- Closes the upper end of a tube that houses a small gear motor, and leads its cable out.
- Datum: the tube's end face. The tube has a 28 mm bore and is 35 mm outside.
- Two M3 set screws pass through the tube's wall from opposite sides, 4.5 mm below the datum. They hold this part, which must come off for service.
- The motor, 22 mm in diameter, ends 5.3 mm below the datum. Its two solder terminals, 7 to 7.5 mm off the axis, reach 0.7 mm above it.
- Cable: 3.8 mm, on the axis, through a silicone grommet made for an 8 mm hole in 3 mm sheet.
- In air, above a port that is baked at 150 °C.
- Five a year.

The set screws need something to press on 4.5 mm below the tube's end, so the cap has a spigot 9 mm long that puts them half way along it. At 27.95 mm it slides into the 28 mm bore, and a chamfer starts it.

The motor reaches 3.7 mm into that spigot, so it is hollowed to 24 mm. This clears the 22 mm case and leaves a wall of 2 mm under the screws. The hollow runs on 1.46 mm above the tube's end, so the live terminals stop 0.76 mm short of the roof. That gap is small, and soldered wires must be dressed to the side.

The roof is 3.04 mm thick with an 8 mm hole, as the grommet wants. The rim matches the tube's 35 mm and has a bevelled edge. All of it is round, so the cap is turned from 304L bar, parted off and faced; the steel does not mind the heat below.

The model, in OpenSCAD:

```openscad
// Motor cap.

$fn = 96;

RIM = 3.04;

SLEEVE_D = 35;
SLEEVE_BORE = 28;
MOTOR_CAP_H = 4.5;
MOTOR_CAP_SPIGOT = 9;

spigot = SLEEVE_BORE - 0.05;
foot = -MOTOR_CAP_SPIGOT;
top = MOTOR_CAP_H;

// Revolves [diameter, z] corners about z.
module lathe(profile) {
    rotate_extrude()
        polygon([for (corner = profile) [corner[0] / 2, corner[1]]]);
}

lathe([
    [24, foot],
    [spigot - 1, foot],
    [spigot, foot + 0.5],
    [spigot, 0],
    [SLEEVE_D, 0],
    [SLEEVE_D, top - 1],
    [SLEEVE_D - 2, top],
    [8, top],
    [8, top - RIM],
    [24, top - RIM]
]);
```
